A servo's arm holds an aircraft's parachute lid shut, and must let go every time, even after months unused. At the arm's tip a small part bears on the lid's plastic keeper and slides out of it as the arm swings 60°.

- Axis: an M3 steel screw in the arm's tip, with 8 mm between the arm's face and the screw's head.
- Keeper: a curved slot 6.3 mm wide in a 6 mm thick plate, which starts 1 mm from the arm's face.
- Load: about 45 N across the axis, from suction on the lid at 55 m/s and the lid's spring.
- Dust, damp and −10 to 40 °C, with no greasing.
- One for each aircraft, 30 a year.

Releasing after long rest means that nothing may rust or stick. A brass sleeve turns dry on the steel screw and rolls along the plastic slot, where a bare screw would scrape.

It is 6 mm across, which leaves 0.3 mm in the 6.3 mm slot: enough for dust, and little enough that the lid doesn't rattle. The 3.2 mm bore has 0.2 mm of play on the screw. At 7.8 mm long it overlaps the 6 mm keeper by at least 0.8 mm at each end, so the keeper's edges never meet the screw, and it has 0.2 mm of end play in the 8 mm between arm and head. A roller of the full 8 mm would have none, so that dust or a slightly long piece would pinch it, and it would scrape as a bare screw does. The screw is locked with compound and not tightened on the roller.

Bar of 6 mm diameter already has the right outside, so the piece is only drilled and parted off, then tumbled to take away the burrs.

CAD program (FreeCAD, mm):

```python
"""Latch roller."""

import FreeCAD as App
import Part
from FreeCAD import Vector

LATCH_ROLLER = [(1.6, 0), (3, 0), (3, 7.8), (1.6, 7.8)]  # 0.2 of end play between the arm and the screw's head

profile = Part.makePolygon([Vector(x, 0, z) for x, z in LATCH_ROLLER + LATCH_ROLLER[:1]])
result = Part.Face(profile).revolve(Vector(0, 0, 0), Vector(0, 0, 1), 360)
Part.show(result)
```
